- Holds up the inner corner of an equipment shelf above a vehicle's wheels.
- Foot: on a 3 mm steel floor plate, on a strip 62 mm wide between an opening and a side rail. The pillar's axis is 35 mm from the rail.
- Head: the shelf's underside, 195 mm above the floor plate. The shelf is 4 mm thick and held from above by one M5 × 16 countersunk screw on the pillar's axis.
- Load: its share of a 32 kg battery under hard braking, 120 N down and 40 N sideways at the head.
- The shelf comes off for service; the pillar stays.
- Dry, indoor, inside a cabinet.
- 240 a year.

Sideways load decides the size, since 120 N of compression is trivial. The foot takes 40 N × 195 mm = 7.8 N·m. A 20 mm round bar has a section modulus of 785 mm³, so the stress is 10 MPa and the bar bends less than 0.1 mm.

The floor gives more. Between bar and rail 25 mm of it are free; if a width of 80 mm helps, 7.8 N·m tilts it by 0.005 rad, and the head moves about 1 mm. With the 120 N acting 35 mm from the rail, the floor carries up to 12 N·m there. Its section modulus is 120 mm³, so the stress is 100 MPa, which S235 bears.

S235 bar is sawn to 195 mm and welded to the floor. A round foot can be welded all round and has no direction to get wrong in the fixture. It leaves room on the 62 mm strip for the torch.

The screw reaches 12 mm below the shelf, so the M5 thread is 14 deep. Solid bar takes this thread directly, where a tube would need a plug.

CAD program (build123d, mm):

```python
"""Pillar. The origin is the middle of its head; the foot is at z = -195."""

from functools import cache
from build123d import *

SKIRT_Z = 20
FLOOR_T = 3
FLOOR_Z = SKIRT_Z + FLOOR_T
SHELF_T = 4
SHELF_Z = 222
PILLAR_D = 20
PITCH = {3: 0.5, 4: 0.7, 5: 0.8, 6: 1, 8: 1.25, 10: 1.5, 12: 1.75}
HIGH = (Align.CENTER, Align.CENTER, Align.MAX)


def tapped(d, depth):
    """A blind thread at each current location, drilled three pitches deeper."""
    Cylinder(d / 2, depth, align=HIGH, mode=Mode.SUBTRACT)
    Cylinder(round(d - PITCH[d], 1) / 2, depth + 3 * PITCH[d], align=HIGH, mode=Mode.SUBTRACT)


def pillar_on(z):
    with BuildPart() as pillar:
        Cylinder(PILLAR_D / 2, SHELF_Z - SHELF_T - z, align=HIGH)
        tapped(5, 14)
    return pillar.part


@cache
def make_pillar():
    return pillar_on(FLOOR_Z)


result = make_pillar()
```
